Two small check valves bypass the throttles of a prosthetic knee's damper. Each needs a seat for its poppet. Datum: the shoulder where the valve's 7 mm bore steps down to 6.4 mm.

- The poppet, with a 45° cone that is 4.8 mm at its widest, closes against the seat at the datum.
- A screwed plug shuts the bore 7 mm behind the datum.
- Oil comes in from a 4 mm drilling that crosses the bore 4.2 mm behind the datum, and must pass forward through the seat with little loss.
- Closed, it holds 200 bar from the poppet's side. The poppet lands at every stride.
- The bore is too small to turn the seat to a mark during fitting.
- Hydraulic oil only; 3,000 a year.

The seat can't be clocked, so the oil has to find its way in at any angle. A groove 4 mm wide runs all round the outside, level with the cross drilling, and four 2.2 mm holes lead from it to the 4 mm bore. Together they give 15.2 mm² against the bore's 12.6. The groove is tighter: 0.7 mm deep inside the 7 mm bore, it passes 2.8 mm² each way round. With one hole facing the drilling, the oil has 3.8 + 2 × 2.8 = 9.4 mm², three quarters of the bore. At the worst angle the drilling lies between two holes, and only the groove's 2 × 2.8 = 5.6 mm² is sure, under half the bore. When the knee swings at 6 rad/s, the damper's 24 mm piston on its 25 mm lever sends 68 cm³/s through, then at 12 m/s, which costs up to some 1.8 bar. On the piston that is 81 N, or 2 N·m at the knee, which is little.

The sleeve is 6.95 mm across and 7 mm long. The plug presses it on the shoulder, and no thread or press fit is needed.

At 200 bar the oil pushes the seat toward the plug with 20 × π/4 × 6.4² = 643 N. The plug must press harder than that, or the seat lifts off the shoulder and leaks: 1,000 N, from about 1.6 N·m on its M8 thread. The weakest section is the groove at the holes, where the 0.8 mm wall leaves about 5 mm². Both forces together are at most 1,643 N: some 330 MPa. That and the poppet's landing call for a strong steel, 42CrMo4, with an oiled finish.

The front face and bore are turned in one chucking, so the sealing edge is square and round.

CAD program (FreeCAD, mm):

```python
"""Check seat. The plug clamps it on its shoulder."""

import FreeCAD as App
import Part
from FreeCAD import Vector

BACK = Vector(0, -1, 0)
LEFT = Vector(-1, 0, 0)


def cross_holes(z, length, d, *ways):
    """Holes right through the z axis."""
    return [Part.makeCylinder(d / 2, length, Vector(0, 0, z) - way * (length / 2), way) for way in ways]


BLOCK_BACK = -34
RISER_Y = -26.2  # the 4 mm cross drilling that feeds both check valves
CHECK_SEAT = -22
CHECK_BORE = 4
CHECK_THREAD = 8
CHECK_PLUG_L = 5
SEAT_PORTS = cross_holes(CHECK_SEAT - RISER_Y, CHECK_THREAD, 2.2, LEFT, BACK)
SEAT_WAIST = (5.6, 4, CHECK_SEAT - RISER_Y - 2)  # root, width and z of a groove round the outside, here for oil


def groove(d, ring):
    root, width, z = ring
    outside = Part.makeCylinder(d / 2 + 1, width, Vector(0, 0, z))
    return outside.cut(Part.makeCylinder(root / 2, width, Vector(0, 0, z)))


def check_seat_blank():
    d, length = CHECK_THREAD - 1.05, CHECK_SEAT - BLOCK_BACK - CHECK_PLUG_L
    seat = Part.makeCylinder(d / 2, length)
    seat = seat.cut(groove(d, SEAT_WAIST))
    return seat.cut(Part.makeCylinder(CHECK_BORE / 2, length + 2, Vector(0, 0, -1)))


seat = check_seat_blank()
for port in SEAT_PORTS:
    seat = seat.cut(port)

result = seat.removeSplitter()
Part.show(result)
```
